The yellow front of a door handle unit snaps onto a black frame 64 mm square with 6 mm corner radii, and covers its screw bosses. Let z = 0 be the frame's front edge. A lip 59.7 mm square stands 1.5 mm proud of it, and a bearing tower 24 mm across passes through the middle. The screw bosses and the tower's wider foot end at z = 5.7. The frame's floor has two openings, 2.9 x 6.3 mm, centred 23 mm left and right of the axis; behind each is a catching edge at z = −6.5, and the recess there ends at z = −8.5. A self-adhesive legend plate, 59 mm square, 1 thick and with 3 mm corners, must lie flush in the front. The handle's skirt turns at z = 12. It will be hosed and knocked, and is fitted once without tools, 50,000 times a year.

Snapping on once and taking knocks afterwards asks for a tough plastic that colours well, so this is PC, injection moulded in yellow.

The shell is 64 mm square and 9 mm deep, which leaves 3 mm under the handle's skirt. Its sides lean 3° and the front edge is rounded. A recess 59.3 mm square and 1 mm deep takes the legend plate, and a 24.3 mm hole clears the tower.

Two clips reach through the frame's openings and catch with 0.2 mm of play. Each is about 1.5 mm thick and 12.7 mm long above its barb, and bends about 0.7 mm on the way in. The strain is 1.5 x 1.5 x 0.7 / 12.7² ≈ 1%, safe for PC.

Windows in the front wall above the barbs let the mould's cavity form them without slides. The legend plate covers these windows. Clip edges and window sides lean 3°, because the mould halves shut there.

The model, in FreeCAD:

```python
"""Bezel."""

import FreeCAD as App
import Part
from FreeCAD import Vector
from math import radians, tan

DRAFT, WALL, PLAY, SNAP_PLAY = 0.5, 2, 0.3, 0.2
SHUT_OFF = 3  # the lean of edges where a mould's halves shut on each other
PLATE = 64
PLATE_R = 6
FRAME_D = 8.5
FRAME_FLOOR = 3
BEZEL_D = 9
LEGEND, LEGEND_R, LEGEND_T, TOWER_D = 59, 3, 1, 24
CLIP_X, CLIP_T, CLIP_W, CLIP_BARB, CLIP_Z = 24, 2.5, 6, 1, 2


def both(x, y):
    return [(x, y), (-x, -y)]


def spread(length, angle=SHUT_OFF):
    """What a width gains over a length when both its sides lean."""
    return 2 * length * tan(radians(angle))


def rectangle(w, h, z, r=0):
    """A centred rectangular wire at height z, with corners of radius r."""
    x, y = w / 2 - r, h / 2 - r
    corners = [Vector(x, y, z), Vector(-x, y, z), Vector(-x, -y, z), Vector(x, -y, z)]
    if not r:
        return Part.makePolygon(corners + corners[:1])
    arcs = [
        Part.makeCircle(r, corner, Vector(0, 0, 1), 90 * i, 90 * (i + 1))
        for i, corner in enumerate(corners)
    ]
    edges = []
    for arc, following in zip(arcs, arcs[1:] + arcs[:1]):
        edges += [arc, Part.makeLine(arc.Vertexes[-1].Point, following.Vertexes[0].Point)]
    return Part.Wire(edges)


def block(w, h, z0, z1, r=0, draft=DRAFT, ease=0, lean=None):
    """A drafted wall or pocket from z0 to z1, with draft toward z1; ease rounds the edges there.

    lean is the angle of the two end faces along Y, where it differs from the draft.
    """
    length = abs(z1 - z0)
    dw = spread(length, draft)
    dh = spread(length, draft if lean is None else lean)
    start = rectangle(w, h, z0, r)
    end = rectangle(w - dw, h - dh, z1, r - dw / 2 if r else 0)
    solid = Part.makeLoft([start, end], True, True)
    if ease:
        solid = solid.makeFillet(ease, [e for e in solid.Edges if abs(e.CenterOfMass.z - z1) < 0.01])
    return solid


def clip_width(z):
    """A clip widens from the frame's floor toward its root."""
    return CLIP_W + spread(z + FRAME_D - FRAME_FLOOR)


def clip_windows():
    """The openings over the barbs of the bezel's clips; their sides lean with the clips' edges"""
    catch, face = CLIP_Z - FRAME_D - SNAP_PLAY, CLIP_X + CLIP_T / 2 - CLIP_BARB
    windows = block(2 * (face + 3), clip_width(BEZEL_D), BEZEL_D, catch, draft=SHUT_OFF)
    return windows.cut(block(2 * face, PLATE, BEZEL_D, catch, draft=-DRAFT))


inside = BEZEL_D - LEGEND_T - WALL
bezel = block(PLATE, PLATE, 0, BEZEL_D, r=PLATE_R, draft=3, ease=1.2)
bezel = bezel.cut(block(PLATE - 2 * WALL, PLATE - 2 * WALL, 0, inside, r=PLATE_R - WALL, draft=3, ease=0.8))
bezel = bezel.cut(block(LEGEND + PLAY, LEGEND + PLAY, BEZEL_D, BEZEL_D - LEGEND_T, r=LEGEND_R))
bezel = bezel.cut(Part.makeCylinder((TOWER_D + PLAY) / 2, BEZEL_D - inside, Vector(0, 0, inside)))

# Two clips
tip = PLAY - FRAME_D
clip = block(CLIP_T, clip_width(inside), inside, tip, lean=SHUT_OFF)
bezel = bezel.multiFuse([clip.translated(Vector(x, y, 0)) for x, y in both(CLIP_X, 0)]).removeSplitter()
tips = [
    e for e in bezel.Edges
    if abs(e.CenterOfMass.z - tip) < 0.01 and abs(e.CenterOfMass.x) > CLIP_X + 0.5
]
bezel = bezel.makeChamfer(1, tips)
bezel = bezel.cut(clip_windows()).removeSplitter()

result = bezel
Part.show(result)
```
